Cell builders hang valves or small boxes on the turning head of a welding robot. They need a firm face to bolt to, on the side of the head's casting.
- Head: four bosses, 22 mm across, with M8 threads on an 80 × 62 mm rectangle. The wall lies 8 mm behind them. M8 × 25 cap screws hold the pad, with heads 13 mm across and 8 mm high.
- Accessory: M8 screws at (9, −20) and (0, 19) mm from the pad's centre, and 6 mm locating pins at (40, −19), (−27, −10), (40, 19) and (−40, 19).
- Accessory load: up to 5 kg, 100 mm out from the face, while the head turns at 220°/s.
- Spatter and dust.
- Quantity: 1,500 a year.

Five kilograms at 100 mm is only 5 N m, so strength does not size this pad; its threads do. Accessories are fitted and removed many times, so the M8 threads want about one and a half diameters of steel. That gives 12 mm plate, with nine full turns.

S235 is laser-cut to 100 × 82 mm with 5 mm corners. That covers the four bosses, whose outer edges span 102 × 84 mm, to within a millimetre. The screw holes, the two threads and the four pin holes are then made in a jig. A plain 6 mm drilling can come out 0.1 mm wide and let a locating pin shift, so the pin holes are drilled 5.8 mm and reamed to 6 H7.

The pad bridges the gap between the bosses, and the 8 mm behind it leaves room for a screw that comes through. The heads of the pad's own four screws stand 8 mm proud of its face, so an accessory's foot must be cut out round them. A straight foot in the 49 mm between their two rows won't do: its edge would lie 24.5 mm from the middle, just where the 9 mm hole for the screw at (9, −20) ends. All holes go right through, so drills, reamer and taps run out freely. The plate is tumbled and blackened.

CAD program (CadQuery, mm):

```python
"""Side pad."""

import cadquery as cq

CLEARANCE = {3: 3.4, 4: 4.5, 5: 5.5, 6: 6.6, 8: 9, 10: 11, 12: 13.5, 16: 18}
PAD_SIZE = (100, 82, 12)
PAD_SPARE_BOLTS = [(9, -20), (0, 19)]
PAD_DOWELS = [(40, -19), (-27, -10), (40, 19), (-40, 19)]  # 6 H7, for an accessory's locating pins

result = (
    cq.Workplane("XY")
    .box(*PAD_SIZE, centered=(True, True, False))
    .edges("|Z")
    .fillet(5)
    # screw holes
    .faces(">Z")
    .workplane()
    .rarray(80, 62, 2, 2)
    .hole(CLEARANCE[8])
    # spare threads
    .faces(">Z")
    .workplane()
    .pushPoints(PAD_SPARE_BOLTS)
    .hole(8)
    # dowel holes
    .faces(">Z")
    .workplane()
    .pushPoints(PAD_DOWELS)
    .hole(6)
)
```
